- The air in its dry housing would float this pool robot. Two identical weights under its tray must hold it down.
- Each must pull down with at least 2.6 N under water.
- Pocket: open downward, 132.9 × 40.9 mm at its roof and 11 mm deep up from the robot's belly. Nothing may stand out below the belly.
- Two bosses in the pocket's roof, 80 mm apart on the long centre line, take 2.9 mm thread-forming screws with heads 5.5 mm across and 2.4 mm high.
- It lies bare in chlorinated water for years, beside light-coloured pool floors that rust would stain.
- 80,000 a year, at low cost.

Density and corrosion settle the material. Plain steel would rust and stain the pool, so I use 316 stainless.

A plain bar needs no tool: it is sawn from 40 × 8 mm flat stock to 132 mm and drilled in a jig. Its 42 cm³ weigh 0.34 kg dry and pull down with 42 cm³ × 7 g/cm³ = 294 g, or 2.9 N, under water, above the 2.6 N asked.

The bar fills the pocket's outline with about 0.4 mm to spare on each side, so the thickness can stay at 8 mm. That leaves 3 mm up to the belly, enough to hide the 2.4 mm screw heads without countersinking. The two holes are 3.5 mm for 2.9 mm screws, which allows for the drilling jig and the moulded bosses.

CAD program (build123d, mm):

```python
"""Trim weight."""

import math
from build123d import *

WEIGHT = (132, 40, 8)
WEIGHT_HOLES = 80
WEIGHT_HOLE = 3.5
CUT = Mode.SUBTRACT


def tan(degrees):
    return math.tan(math.radians(degrees))


def pairs(places):
    """Each place, and its twin on the other side."""
    return [(s * x, y) for x, y in places for s in (1, -1)]


def posts(places, d, z0, z1, draft=1.0, mode=Mode.ADD):
    """Feature: round bosses or cored holes, d across at z0 and narrowing toward z1."""
    high, way = abs(z1 - z0), (0, 0, math.copysign(1, z1 - z0))
    planes = [Plane((x, y, z0), z_dir=way) for x, y in places]
    add([Solid.make_cone(d / 2, d / 2 - high * tan(draft), high, p) if draft else Solid.make_cylinder(d / 2, high, p) for p in planes], mode=mode)


def pads(places, size, z0, z1, r=0.0, draft=1.0, mode=Mode.ADD):
    """Feature: rectangular pads, ribs or pockets at (x, y) or (x, y, angle), of that size at z0 and narrowing toward z1."""
    with BuildSketch() as s:
        RectangleRounded(*size, r) if r else Rectangle(*size)
    pad = Solid.extrude_taper(s.face(), (0, 0, abs(z1 - z0)), draft) if draft else Solid.extrude(s.face(), (0, 0, abs(z1 - z0)))
    add([Pos(x, y, z0) * Rot(0, 0, sum(turn)) * Rot(180 * (z1 < z0), 0, 0) * pad for x, y, *turn in places], mode=mode)


with BuildPart() as p:
    pads([(0, 0)], WEIGHT[:2], 0, WEIGHT[2], draft=0)
    posts(pairs([(WEIGHT_HOLES / 2, 0)]), WEIGHT_HOLE, 0, WEIGHT[2], 0, CUT)

result = p.part
```
